In a walking robot, this piece joins the drive that turns the leg about its long axis to the thigh frame below. Datum: centre of its upper face, x sideways, y to the back.

- Above: the drive's flat output, with a spigot 18 mm across and 3 high, two 4 mm pins at x ±19 that stand out 4 mm, and six M5 threads on a 38 mm circle, the first 30° from x.
- The drive's fixed housing begins 1 mm above the datum face and reaches beyond the output.
- Below: the frame's flat top, 62 × 66 mm, with 6.6 mm holes at (±25, ±26) that are open from below, and two 5 mm pins at (0, ±28).
- The frame is fitted after this piece.
- Peak loads: 190 N·m of twist, 237 N·m of bending.
- Room: 130 mm across, 12 mm high.
- Indoors; 100 a year.

Two bolt patterns have to meet in a thin plate, and the frame hides the upper one. So the M5 screws go in first, from below, and their heads must vanish, because the frame lies flat over them. Their counterbores are 5.2 mm deep.

I make the disc 9 mm thick. That leaves 3.8 mm under the heads and gives the frame's M6 screws 9 mm of thread, 1.5 diameters. At 237 N·m the most loaded M5 sees 2 × 237 / (6 × 0.019) = 4.2 kN, within its preload of about 7 kN.

Spigot and pin holes go right through. The upper face is flat, so it passes the housing with its 1 mm gap. The disc is 112 mm across and has two 14 mm holes at x ±43.

Milling 7075 plate from both sides suits 100 a year and gives threads that hold in aluminium. It is anodised.

The model, in FreeCAD:

```python
"""Thigh cap."""

import math
import FreeCAD as App
import Part
from FreeCAD import Vector

KNEE_Z = 470
HIP_Z = 908
CLEARANCE = {2: 2.4, 2.5: 2.9, 3: 3.4, 4: 4.5, 5: 5.5, 6: 6.6, 8: 9}
COUNTERBORE = {2.5: 5, 3: 6, 4: 7.5, 5: 9, 6: 10.5}
SINK = 0.2  # of a head under the face
PRESS = 0.02
GAP = 1  # between two links

MEDIUM_PLATE = 8  # thickness of the link that carries the module
MEDIUM_OUT = (5, 38, 4, 18)  # screw, bolt circle, dowel, pilot
MEDIUM_FACE = MEDIUM_PLATE + GAP  # of the output
YAW_Z = -142  # front of the yaw module, which looks down
THIGH_TOP = 278
THIGH_CAP_D = 112
THIGH_SCREWS, THIGH_DOWELS = [(x, y) for x in (-25, 25) for y in (-26, 26)], [(0, -28), (0, 28)]


def polar(r, angle):
    return r * math.cos(math.radians(angle)), r * math.sin(math.radians(angle))


def circle_of(d, count=6, start=30):
    return [polar(d / 2, start + k * 360 / count) for k in range(count)]


def holes(points, d, z, depth):
    return [Part.makeCylinder(d / 2, depth, Vector(x, y, z)) for x, y in points]


def screw_holes(points, screw, z, depth):
    return holes(points, CLEARANCE[screw], z, depth) + holes(points, COUNTERBORE[screw], z, screw + SINK)


def take_output(out, thick):
    """In the link that lies on a module's output."""
    screw, circle, dowel, pilot = out
    depth = min(thick, 16)
    return (holes([(0, 0)], pilot, -thick, thick)
            + holes(circle_of(circle, 2, 0), dowel, -depth, depth)
            + screw_holes(circle_of(circle), screw, -thick, thick))


THIGH_FACE = HIP_Z + YAW_Z - MEDIUM_FACE - KNEE_Z

thick = THIGH_FACE - THIGH_TOP
cap = Part.makeCylinder(THIGH_CAP_D / 2, thick, Vector(0, 0, -thick))
cuts = holes(circle_of(86, 2, 0), 14, -thick, thick)
cuts += take_output(MEDIUM_OUT, thick)
cuts += holes(THIGH_SCREWS, 6, -thick, thick)
cuts += holes(THIGH_DOWELS, 5 + PRESS, -thick, thick)

result = cap.cut(cuts).removeSplitter()
Part.show(result)
```
